- Carries the radio parts at the tail of a small drone and anchors its supply leads; one per craft, 150 a year.
- Datum: airframe underside z = 0, y aft, x across.
- Hangs on a round standoff, 6 mm across and 30 long, lying crosswise at y = 89, z = 38 between two fins with inner faces at x = ±15.
- An M3 thread opens downward in the floor at (0, 92); the floor ends at y = 98.
- A capacitor lies lengthways in between: 10 mm across, axis z = 21, ending at y = 103.
- Satellite receiver, 20 x 20, 8 g: level, open to the sky.
- Control receiver, 12 x 4 x 20, taped on; its upright antenna, 66 long, is tied on behind, clear of the body.
- Two 5.2 mm supply leads climb aft over the standoff at 50°. They must be held against the pull on their plug.
- Nothing near the antennas may screen them.

Carbon-filled plastic would screen the antennas, so this piece is unfilled PETG. It is a side profile 20 wide, printed lying on its side, so the shelf, horn and tongue all bend along the layers.

The profile is a hook round the capacitor. An eye, reamed to 5.95, presses onto the standoff. From it a shelf runs aft at z = 34 for the satellite receiver. A 3.5 mm wall drops behind the capacitor with 1.5 mm to spare and carries the control receiver on its back. A foot 3 mm thick turns forward under the floor to the screw. Its front edge is chamfered by 1 mm, because it slides in from behind.

A horn 6 high reaches out to y = 124 and holds the antenna upright with a tie through a slot. Forward of the eye a tongue slopes down at 50°, in line with the supply leads, and has a slot for the tie that takes their pull.

The model, in CadQuery:

```python
"""Tail mount. Hangs on the standoff and is screwed under the floor, round the capacitor: a shelf for the satellite receiver, a horn for the control antenna and a tongue for the supply leads"""

import cadquery as cq

FIT = 0.2  # play a side between printed pieces
STANDOFF_D, STANDOFF_PRESS, STANDOFF_AT = 6, 5.95, (89, 38)  # y, z: it ties the tail fins and carries the tail mount
M3_CLEAR = 3.4
TAIL_W, TAIL_EYE, TAIL_WALL, TAIL_BACK, TAIL_END, TAIL_HORN = 20, 4.8, 3.5, 108, 124, 6
TAIL_FOOT, TAIL_LEAD, TAIL_SCREW = 85, 1, (0, 92)  # its foot slides under the floor, on a lead-in
GPS_Y, GPS_Z, GPS_W = 105, 34, 20
TONGUE_L = 11
TONGUE_T = 4
TONGUE_RISE = 50
TONGUE_TIE = 7
TIE_T = 1
TIE_SLOT = 3


def slab(x, y, z):
    """A box between two x, two y and two z."""
    return (
        cq.Workplane("XY")
        .box(abs(x[1] - x[0]), abs(y[1] - y[0]), abs(z[1] - z[0]))
        .translate((sum(x) / 2, sum(y) / 2, sum(z) / 2))
    )


def both_ways(size):
    return -size, size


high_y, high_z = STANDOFF_AT
across, wall = both_ways(TAIL_W / 2), TAIL_BACK - TAIL_WALL

foot = (
    slab(across, (TAIL_FOOT, TAIL_BACK), (-TAIL_HORN / 2, 0))
    .edges("<Y and >Z")
    .chamfer(TAIL_LEAD)
    .cut(cq.Workplane("XY").center(*TAIL_SCREW).circle(M3_CLEAR / 2).extrude(-TAIL_HORN / 2))
)

# z = 0 on its face, y along the leads
tongue = (
    slab(across, (-TONGUE_L, 0), (-TONGUE_T, 0))
    .edges("|X and <Y")
    .fillet(1.5)
    .cut(slab(across, (-TONGUE_TIE - TIE_SLOT / 2, TIE_SLOT / 2 - TONGUE_TIE), (-TONGUE_T, TIE_T - TONGUE_T)))
    .translate((0, 0, TAIL_EYE))
    .rotate((0, 0, 0), (1, 0, 0), TONGUE_RISE)
    .translate((0, high_y, high_z))
)

standoff = cq.Workplane("YZ").center(*STANDOFF_AT)
eye = standoff.circle(TAIL_EYE).extrude(TAIL_W / 2, both=True)
bore = standoff.circle(STANDOFF_PRESS / 2).extrude(TAIL_W / 2, both=True)

result = (
    slab(across, (high_y, GPS_Y + GPS_W / 2), (GPS_Z - TAIL_WALL, GPS_Z))
    .union(slab(across, (high_y - STANDOFF_D / 2, high_y + TAIL_EYE), (GPS_Z - TAIL_WALL, high_z)))
    .union(slab(across, (wall, TAIL_BACK), (0, GPS_Z)))
    .union(foot)
    .union(slab(across, (wall, TAIL_END), both_ways(TAIL_HORN / 2)))
    .union(tongue)
    .union(eye)
    .cut(bore)
    .cut(slab(across, (TAIL_END - TIE_SLOT - TIE_T - 3 * FIT, TAIL_END - TIE_SLOT), both_ways(TIE_SLOT / 2)))
)
```
